- Moves the rod of a double-acting air cylinder, 17.2 bar on either side, in a chromed 50.8 mm bore.
- Datum: the plane S of the rod's shoulder.
- Rod: 15.875 mm ahead of S. Behind S, a 7/16-20 stud 19 mm long, whose relief meets the shoulder in a 0.8 mm radius. Joint torque: 35 N m, with anaerobic adhesive that locks and seals the thread.
- Stops: the rear block's face lies 22.2 mm behind S when closed, the front block's 6.35 mm ahead of S when open. Both are flat out to 48.4 mm across. Landings reach 15.7 kN.
- Air enters at the centre of each block and must get under this part to start it.
- Seals: two U-cups, 41.3 × 50.8 mm and 5.2 mm high, each with a 1.6 mm back-up washer.
- 400 a year, no side load.

It slides on chrome and also serves as the stop, so I choose ductile iron, turned from bar. Lands, grooves, pilot and thread are cut in one chucking and share one axis.

The outside is 50.7 mm, 0.1 mm under the bore. Two grooves, 7.1 mm wide with a 41.3 mm root, each take a cup and its washer, with an 8 mm land between them.

Both faces are recessed 0.8 mm, out to 39.7 mm, so air can spread before the piston moves. The ring left to land on has 602 mm²: 15,700 / 602 = 26 MPa. Most of that ring overhangs a cup groove, on a land 3.175 mm thick. This pressure bends the land with 185 N mm per mm of the groove's root: 185 × 6 / 3.175² = 110 MPa, under half of the 250 MPa at which a soft common grade yields.

A 15.90 mm pilot centres the rod ahead of the thread. The thread's mouth is countersunk to 11.5 mm, because the radius at the stud's shoulder reaches 10.9 mm and would otherwise keep the shoulder from seating. Two 5 mm holes in the rear face take a pin spanner for the 35 N m.

CAD program (CadQuery, mm):

```python
"""Piston. The rear face is at z = 0 and the rod end is toward +z, so the plane S of the rod's shoulder is at z = 22.2."""

import math
import cadquery as cq

IN = 25.4
bore = 2 * IN
lead_in = 0.5
seal_edge = 0.2  # on the grooves that seals are stretched into
drill_point = 140
piston_d = bore - 0.1
piston_length = 1.125 * IN
piston_land = 1 / 8 * IN
cup_root_d = 1.625 * IN
cup_groove_width = 0.28 * IN
recess_d = 1.5 * IN
recess_depth = 0.8
pilot_d = 0.626 * IN  # 0.025 over the rod
pilot_depth = 1 / 4 * IN  # from the piston's face
spanner_hole_d = 5
spanner_hole_depth = 6
spanner_spacing = 1 * IN
rod_thread_d = 7 / 16 * IN
rod_mouth_d = 11.5
cup_groove_z = (piston_land, piston_length - piston_land - cup_groove_width)


def point_length(d):
    """Length of a drill's point."""
    return d / 2 / math.tan(math.radians(drill_point / 2))


def rims(part, d, *heights):
    """The round edges of diameter d at the given heights."""
    return part.edges("%CIRCLE").filter(
        lambda e: abs(2 * e.radius() - d) < 1e-3 and any(abs(e.Center().z - z) < 1e-3 for z in heights)
    )


def drilled(d, depth):
    """A blind drilled hole that runs from the origin along +z."""
    return (
        cq.Workplane("XZ")
        .polyline([(0, 0), (d / 2, 0), (d / 2, depth), (0, depth + point_length(d))])
        .close()
        .revolve(360, (0, 0, 0), (0, 1, 0))
    )


def sink_depth(d, mouth_d):
    """How deep a 90 degree countersink meets a hole that is d across at the face."""
    return (mouth_d - d) / 2


piston = cq.Workplane("XY").circle(piston_d / 2).extrude(piston_length).edges("%CIRCLE").chamfer(lead_in)

# Cup grooves
for z in cup_groove_z:
    groove = cq.Workplane("XY", origin=(0, 0, z)).circle(piston_d).circle(cup_root_d / 2).extrude(cup_groove_width)
    piston = rims(piston.cut(groove), piston_d, z, z + cup_groove_width).chamfer(seal_edge)

# Recesses let the air under the piston at each end of the stroke
for face_z, way in ((0, 1), (piston_length, -1)):
    recess = cq.Solid.makeCone(
        recess_d / 2 + recess_depth, recess_d / 2, recess_depth, cq.Vector(0, 0, face_z), cq.Vector(0, 0, way)
    )
    piston = piston.cut(recess)

# Thread and pilot for the rod; the countersink clears the radius of the stud's relief
piston = piston.faces(">Z").workplane(origin=(0, 0, 0)).cboreHole(rod_thread_d, pilot_d, pilot_depth)
piston = rims(piston, rod_thread_d, piston_length - pilot_depth).chamfer(sink_depth(rod_thread_d, rod_mouth_d))
piston = rims(piston, pilot_d, piston_length - recess_depth).chamfer(lead_in)

# Holes for a pin spanner
spanner_hole = drilled(spanner_hole_d, spanner_hole_depth)
for x in (-spanner_spacing / 2, spanner_spacing / 2):
    piston = piston.cut(spanner_hole.translate((x, 0, recess_depth)))

result = piston
```
